Technicians reach a USB socket in a delivery robot's base through an opening that this cover closes. Coordinates start at the floor under the base's middle, with x to the right, y backward and z up. The opening is in a 3 mm wall that bulges forward with a radius of 277 mm about the upright axis at y = 105; it runs from x 157 to 225 and from z 217, with 2 mm corners, up to a ring whose underside is at z 247 to 248. Two seats behind the opening face straight forward, at (162, −114.5) and (219, −53), z 232, each with a 1.8 mm pilot hole. The socket stands about 25 mm behind the wall. The cover must resist guests' fingers and wiping; 1,200 are needed a year.

The wall runs obliquely here, but both seats face straight forward. So the cover is designed to be moulded along that direction: screw wells and skin all leave the tool the same way, with no slides.

The skin is 2 mm of ABS on the wall's own curve, standing 0.6 mm proud. It has 0.3 mm of gap at the sides and bottom, and 1.5 mm below the ring.

Because the skin is oblique and the seats are square, each screw gets its own tube, 7.5 mm across at its seat and cut off flush with the skin. Inside is a 4.5 mm well with a 2 mm floor and a 2.6 mm hole. A small tapping screw sinks below the surface and clamps only that floor, so tightening doesn't bend the skin. Guests can't open it without a driver.

Below the ring the edge is out of sight, so the moulding gate goes there and its stub needs no finishing.

CAD program (FreeCAD, mm):

```python
"""Service hatch."""

import math
import FreeCAD as App
import Part
from FreeCAD import Vector

SEAM = 0.3
DRAFT = math.tan(math.radians(1))
SKIRT_R = 240
SLOT_ROOF = 248.5
RING_GAP = 1.5
ROOF_FALL = math.tan(math.radians(2))
SLOT_WALL_Y, SLOT_WALL_R = -172, 277
SLOT_CENTRE = SLOT_WALL_Y + SLOT_WALL_R
HATCH_X, HATCH_Z, HATCH_R = (157, 225), 217, 2
HATCH_SCREWS, HATCH_SCREW_Z, HATCH_GRIP = ((162, -116.5), (219, -55)), 232, 2


def hole(x, y, z, d, reach=6):
    """A hole along y that reaches so far to each side of the point."""
    return Part.makeCylinder(d / 2, 2 * reach, Vector(x, y - reach, z), Vector(0, 1, 0))


def stud(x, y, z, d, high, draft=DRAFT):
    """A drafted boss or core that ends at y with diameter d, and reaches forward from it."""
    return Part.makeCone(d / 2 + high * draft, d / 2, high, Vector(x, y - high, z), Vector(0, 1, 0))


def turned(points):
    """A body round z, from (radius, z)."""
    corners = [Vector(r, 0, z) for r, z in points]
    face = Part.Face(Part.makePolygon(corners + corners[:1]))
    return face.revolve(Vector(0, 0, 0), Vector(0, 0, 1), 360)


def roof(r):
    return SLOT_ROOF - (SKIRT_R - r) * ROOF_FALL


def under_roof_trim():
    return turned([(100, roof(100) - RING_GAP), (260, roof(260) - RING_GAP), (260, 400), (100, 400)])


def hatch_opening(inset, back):
    wide, high, deep = HATCH_X[1] - HATCH_X[0], 50, 85
    corner = Vector(HATCH_X[0] + inset, back - deep, HATCH_Z + inset)
    box = Part.makeBox(wide - 2 * inset, deep, high - 2 * inset, corner)
    edges = [e for e in box.Edges if abs(e.Length - deep) < 1e-4]
    return box.makeFillet(HATCH_R - inset, edges)


def slot_cylinder(r):
    return Part.makeCylinder(r, 60, Vector(0, SLOT_CENTRE, HATCH_Z))


hatch = hatch_opening(SEAM, HATCH_SCREWS[1][1] + HATCH_GRIP)
hatch = hatch.cut(slot_cylinder(SLOT_WALL_R + 0.6 - 2))
hatch = hatch.multiFuse([stud(x, y + HATCH_GRIP, HATCH_SCREW_Z, 7.5, 18) for x, y in HATCH_SCREWS])
hatch = hatch.common(slot_cylinder(SLOT_WALL_R + 0.6))
hatch = hatch.cut(under_roof_trim())
for x, y in HATCH_SCREWS:
    hatch = hatch.cut(stud(x, y, HATCH_SCREW_Z, 4.5, 18))
    hatch = hatch.cut(hole(x, y, HATCH_SCREW_Z, 2.6))

result = hatch.removeSplitter()
Part.show(result)
```
